Design the hub that joins a robot vacuum's tyre to its steel axle, at 1,000,000 a year. Along the wheel's axis from the hub's outer face, the axle offers a knurled length 6.2 mm across from 2.1 to 8.7 mm. The tyre is 20.5 mm wide with a 55.8 mm bore, to be stretched by about 2%, and has six recesses reaching 59 mm across, 4 mm wide and 5 mm long, centred at 10.25 mm. Inside the wheel stand two fixed parts of the gearbox: a bearing boss 14 mm across from 9.7 mm inward, and a round wall, 47.3 mm inside and 50 mm outside, from 10.5 mm inward. Between them a floor lies at 15.9 mm, with ribs and a pin's boss down to 13.5 mm inside a 39 mm circle. Hair and water must find no straight way past them. A blocked wheel puts 0.79 N m through the hub.

ABS is injection moulded straight over the knurl, so hub and axle need no fastener and run true to each other. At 0.79 N m the plastic round the knurl sees about 2 MPa in shear. A 2 mm hole in the face is left by the pin that holds the axle in the mould.

The rim is 57 mm across, which stretches the tyre by 2%, and six lugs fill its recesses. The mould parts through the lugs, at the rim's widest point.

Against hair and water, two rings stand up from the disc. One, 44.6 mm in mean diameter, runs inside the fixed wall and overlaps it by 4.4 mm. The other, 16.4 mm, overlaps the bearing boss by 3 mm. Twelve ribs 1.4 mm thick stiffen the 2.3 mm disc and end at 8.6 mm, below both fixed parts.

CAD program (CadQuery, mm):

```python
"""Hub."""

import math
import cadquery as cq

DRAFT = 1  # degrees on short moulded walls
DEEP_DRAFT = 0.7  # on deep ones
TYRE_W = 20.5
HUB_D = 57
HUB_WALL = 2.3
HUB_HOLE_D = 2  # left by the pin that holds the axle in the mould
HUB_BOSS_D = 10.2
HUB_BOSS_TOP = 9
HUB_RIBS = 12
HUB_RIB_T = 1.4
HUB_RIB_TOP = 8.6
HUB_RINGS = [(16.4, 12.7), (44.6, 14.9)]  # diameter and top of the labyrinth's rings, round the bearing boss and inside the guard
LUGS = 6  # keys that drive the tyre
LUG_SIZE = (1, 4, 5)  # high, wide, long
AXLE_Z = (2.1, 31.1)
AXLE_HUB_D = 6.2  # knurled
JOURNAL_PLAY = 0.05
AXLE_BUSH = (6, 10, 6)  # bore, outside, length


def make_hub():
    r, lean = HUB_D / 2, TYRE_W / 2 * math.tan(math.radians(DEEP_DRAFT))
    axle, journal, start = AXLE_HUB_D / 2, (AXLE_BUSH[0] - JOURNAL_PLAY) / 2, AXLE_Z[0]
    # the hub is moulded over the axle's knurl
    bore = [(axle - 0.3, start), (axle, start + 0.5), (axle, HUB_BOSS_TOP - 0.3), (journal, HUB_BOSS_TOP - 0.1)]
    profile = [
        (HUB_HOLE_D / 2, 0),
        (r - lean - 0.5, 0),
        (r - lean, 0.5),
        (r, TYRE_W / 2),
        (r - lean, TYRE_W - 0.4),
        (r - lean - 0.4, TYRE_W),
        (r - HUB_WALL + 0.2, TYRE_W),
        (r - HUB_WALL, HUB_WALL),
        (HUB_BOSS_D / 2 + 0.1, HUB_WALL),
        (HUB_BOSS_D / 2, HUB_BOSS_TOP),
        (journal, HUB_BOSS_TOP),
        *bore[::-1],
        (HUB_HOLE_D / 2, start),
    ]
    hub = (
        cq.Workplane("XZ")
        .polyline(profile)
        .close()
        .revolve(360, (0, 0, 0), (0, 1, 0))
        .edges("%CIRCLE")
        .filter(lambda e: abs(e.Center().z - HUB_WALL) < 0.01)
        .fillet(0.8)
    )

    for diameter, top in HUB_RINGS:
        middle, foot = diameter / 2, HUB_RIB_T / 2
        crest = foot - (top - HUB_WALL) * math.tan(math.radians(DEEP_DRAFT))
        ring = (
            cq.Workplane("XZ")
            .polyline([(middle - foot, HUB_WALL), (middle + foot, HUB_WALL), (middle + crest, top), (middle - crest, top)])
            .close()
            .revolve(360, (0, 0, 0), (0, 1, 0))
        )
        hub = hub.union(ring)

    # the lugs narrow both ways from the middle of the tyre
    for way in (1, -1):
        lugs = (
            cq.Workplane("XY", origin=(0, 0, TYRE_W / 2))
            .polarArray(r, 0, 360, LUGS)
            .rect(2 * LUG_SIZE[0], LUG_SIZE[1])
            .extrude(way * LUG_SIZE[2] / 2, taper=DRAFT)
        )
        hub = hub.union(lugs)

    inner, outer = HUB_BOSS_D / 2 - 1, r - 1
    ribs = (
        cq.Workplane("XY", origin=(0, 0, HUB_WALL))
        .polarArray((inner + outer) / 2, 180 / HUB_RIBS, 360, HUB_RIBS)
        .rect(outer - inner, HUB_RIB_T)
        .extrude(HUB_RIB_TOP - HUB_WALL, taper=DRAFT)
    )
    return hub.union(ribs)


result = make_hub()
```
